Epoxy is poured round a varistor that lies on a plastic wall; behind the wall is a thermal switch. This part keeps liquid resin out of the switch. Positions run from the centre of the varistor's contact tab toward its copper tail.

- Recess in the wall: 0.3 mm deep, from -6.6 to +13.0 mm, 16.2 mm across, corner radius 1 mm.
- Tab: 6.8 x 9.8 mm at its root, the long side across. It passes through a 7.2 x 10.2 mm opening.
- Tail: 0.5 x 9 mm, through a 0.7 x 9.2 mm slot at 11.75 mm.
- The tab's electrode must lie flat on the wall. It covers the recess as far as 8.1 mm; past that, only resin presses on the part.
- Solder that melts at 138 °C is applied to the tab later.
- Yearly need: 400,000.

Two openings have to be shut against a liquid, one under an electrode and one round a thin tail. A single flat piece of closed-cell silicone foam does both. Resin can't soak into closed cells, and silicone withstands the soldering heat.

The sheet is 0.5 mm thick in a 0.3 mm recess, so an electrode that is pressed flat on the wall squeezes it by 40%. The varistor and its electrodes weigh only about 0.4 N, which can't do that: 160 mm² of foam, at roughly 0.1 N/mm² for a medium grade, takes about 16 N. A jig must press the varistor down until the resin has set. The squeezed band is at least 2.9 mm wide all round the tab's opening, which matches the one in the wall and keeps foam off the solder.

Nothing squeezes the foam at the tail, so it has to grip there. Its slit is a single knife line, 8.9 mm long, and the tail pushes the foam 0.25 mm aside on each face. That shuts the gap between foam and tail, but not the one under the foam: under a plain sheet, resin can run down the 0.1 mm gap at the recess's end and creep under 0.8 mm of loose foam into the wall's slot. So the sheet has 0.05 mm of silicone adhesive on the side toward the wall, counted in the 0.5 mm; the electrode then squeezes the foam itself by 44%. The tail's end of the sheet must be pressed down as it is laid in, because no electrode does that later.

The outline, 19.4 x 16 mm, drops into the recess with 0.1 mm a side, and so places both openings. Everything is a plain cut through sheet, so a die makes it in one stroke. That is the other reason for the knife line: a slit 0.4 mm wide, 0.1 mm less than the tail, leaves a sliver too narrow for a die to cut and clear, and grips the tail less. The model below draws the line 0.02 mm wide, since a solid can't show a cut without width.

The model, in CadQuery:

```python
"""Potting seal. Shuts the openings round tab and tail, so that no resin runs into the thermal switch.

The tab's centre is at x = -5.5 and the tail lies toward -x, so the brief's position p is at x = -5.5 - p.
"""

import cadquery as cq

PLAY = 0.2
EARTH_Y = -18
BLADE_T = 1
PLATE_T = 0.5
TAB = (5, 8)
TAB_Y = -5.5
TAB_H = 0.9
TAB_WINDOW = [side + 2 * (TAB_H + PLAY) for side in TAB]
TAIL_Y = EARTH_Y + (BLADE_T + PLATE_T) / 2
SEAL = (19.4, 16)
SEAL_Y = -8.7
SEAL_T = 0.5  # with 0.05 of silicone adhesive on the side toward the wall
SEAL_SLIT = (0.02, 8.9)  # a single knife line, drawn just wide enough to show

seal = (
    cq.Workplane("XY")
    .center(SEAL_Y, 0)
    .rect(*SEAL)
    .extrude(SEAL_T)
    .edges("|Z")
    .fillet(1)
)
for y, size in (TAB_Y, TAB_WINDOW), (TAIL_Y, SEAL_SLIT):
    seal = seal.cut(cq.Workplane("XY").center(y, 0).rect(*size).extrude(SEAL_T))

result = seal
```
